A multirotor's top cover is held down by a toggle latch at the front and another at the back. The latch belongs on a flat body panel, but the cover's wall stands further out. This part brings the latch out to it.

Datum: the panel's outer face.
- Panel: 1.5 mm aluminium with two 4.5 mm holes, one 16 mm above the other. Its back can be reached before assembly.
- Cover's wall: about 16 mm out.
- Latch: base 24 × 32 mm and 1.5 mm thick, with the same two holes.
- The cover weighs about 1.6 kg. At 5 g each latch pulls upward with 40 N.
- The latch must be replaceable from outside.
- 100 a year.

The block is 16 mm thick, which sets the latch level with the cover's wall so that its loop pulls straight. It measures 25 × 32 mm and backs the whole latch base.

Two M4 threads run right through, 16 mm apart. Screws from behind the panel use one end of each thread and the latch's screws use the other. An M4 × 8 screw from either side reaches 6.5 mm in, so 3 mm stay free between the tips. The latch can then be changed without touching the panel.

The pull of 40 N is small for two M4 screws. The piece is a length sawn from 6061 flat bar, tapped, tumbled and anodised. Nothing in it needs milling.

CAD program (CadQuery, mm):

```python
"""Latch block."""

import cadquery as cq

LATCH_SCREWS = (770, 786)
LATCH_BLOCK_T = 16

LATCH_Z, LATCH_BLOCK = sum(LATCH_SCREWS) / 2, (25, 32)

result = (
    cq.Workplane("XY")
    .rect(*LATCH_BLOCK)
    .pushPoints([(0, z - LATCH_Z) for z in LATCH_SCREWS])
    .circle(4 / 2)
    .extrude(LATCH_BLOCK_T)
)
```
